An auger moves surplus wet concrete sideways along a screed's head. Its core is a tube of 76 mm diameter and 2,225 mm length that turns at 206 rpm with 180 N·m. Two equal lengths of helical blade, welded to the tube and meeting at its middle, must together carry 198 L/min with the space round the tube half full. A scraper behind it strikes the concrete off 79 mm below the axis, and the blade must stay above that level. Sand and stones wear the blade constantly. With two lengths in each machine, the shop needs 300 a year.

The surface limits the radius to under 79 mm, so I take 75 mm, which leaves 4 mm for the scraper to cut. Round a 76 mm tube that is a strip 37 mm high. With 160 mm pitch and 4 mm thickness, half-full flow at 206 rpm is 211 L/min.

Each length has 6.9 turns, or 1,104 mm, so two cover 2,208 mm of the tube. A helix keeps its hand when turned end for end, so one part serves both halves.

Flat bar is wound on edge, which gives a continuous blade without a joint at every turn. The outer edge stretches by about 28%, as much as mild steel stands, so wear steel is ruled out and the blade will wear sooner. The thrust, 180 x 2π / 0.16 = 7.1 kN, spreads along both lengths and stresses the root by only about 12 MPa.

CAD program (FreeCAD, mm):

```python
"""Auger flight."""

import FreeCAD as App
import Part
from FreeCAD import Vector

AUGER_TUBE = (76, 5)
FLIGHT, FLIGHT_PITCH, FLIGHT_TURNS = (37, 4), 160, 6.9  # each of two lengths
FLIGHT_R = (AUGER_TUBE[0] + FLIGHT[0]) / 2 + 0.02

path = Part.makeHelix(FLIGHT_PITCH, FLIGHT_PITCH * FLIGHT_TURNS, FLIGHT_R)

r_in, r_out = FLIGHT_R - FLIGHT[0] / 2, FLIGHT_R + FLIGHT[0] / 2
z = FLIGHT[1] / 2
profile = Part.makePolygon([
    Vector(r_in, 0, -z),
    Vector(r_out, 0, -z),
    Vector(r_out, 0, z),
    Vector(r_in, 0, z),
    Vector(r_in, 0, -z),
])
flight = path.makePipeShell([profile], True, True)  # solid, Frenet

result = flight
Part.show(result)
```
